We need a plain bearing for the rotor shaft of a toy drone, two to each rotor. The shaft is hardened steel, 1.5 mm across, and turns at up to 7,900 rpm. Nobody will ever oil it.

Both bearings are pressed into the ends of a moulded ABS tube, 6.8 mm across outside and 8.3 mm long, and finish flush with its ends. Keep at least 1 mm of plastic round them; the seats will be moulded to suit. The drive gear's mid-plane lies 1.75 mm above the tube's upper end and pushes the shaft sideways with 0.9 N. The shaft's head, 2.6 mm across, pulls up against the lower bearing's outer face with 0.63 N of lift. The same piece should serve at both ends. Volume: 1.6 million a year.

With no oiling in service, the bearing has to bring its own oil. Bronze powder is pressed on a core rod, sintered and soaked in oil under vacuum; the pores then feed the bore. The ABS tube stays stretched round the bush, and many oils, esters above all, crack ABS in that state. The bush is therefore filled with a polyalphaolefin oil without esters, and is ordered with that oil by name, not with whatever its maker usually puts in.

The bush is 2 mm long with a 1.55 mm bore, giving 0.05 mm of running clearance on the diameter. With bearing centres 6.3 mm apart, the overhung gear loads the upper one with 0.9 x 9.05 / 6.3 = 1.3 N. Over 1.5 x 2 mm this is 0.43 MPa, at a surface speed of 0.62 m/s: light duty for oil-filled bronze.

The outside is 4.6 mm, which leaves 1.1 mm of plastic in the tube. A wall of 1.5 mm makes the bush much stiffer than its seat, so pressing stretches the plastic more than it closes the bore.

One flat end face takes the shaft's head. The other end has a 0.2 mm chamfer outside, ending in a narrow flat so that the press punch has no feather edge. This nose, 4.3 mm across at its widest, centres the bush in either seat, but the full 4.6 mm begins at a square edge, which would shave the plastic. The tube's designer is therefore asked to mould each seat's mouth with a lead-in, 0.3 mm deep, that opens to 4.8 mm. This still leaves 1 mm of plastic, and the seat grips the bush over 2 - 0.2 - 0.3 = 1.5 mm of its length. The model below shows the bush alone.

CAD program (CadQuery, mm):

```python
"""Bush, of sintered bronze filled with polyalphaolefin oil without esters, which would crack its ABS seat."""

import cadquery as cq

BUSH_D = 4.6
BUSH_LENGTH = 2
BUSH_BORE = 1.55
BUSH_CHAMFER = (0.2, 0.15)  # and the flat that it ends in

(edge, flat), r, bore = BUSH_CHAMFER, BUSH_D / 2, BUSH_BORE
result = (
    cq.Workplane("XZ")
    .polyline([
        (bore / 2, 0),
        (r, 0),
        (r, BUSH_LENGTH - edge),
        (r - flat, BUSH_LENGTH - edge),
        (r - flat - edge, BUSH_LENGTH),
        (bore / 2, BUSH_LENGTH),
    ])
    .close()
    .revolve(360, (0, 0, 0), (0, 1, 0))
)
```
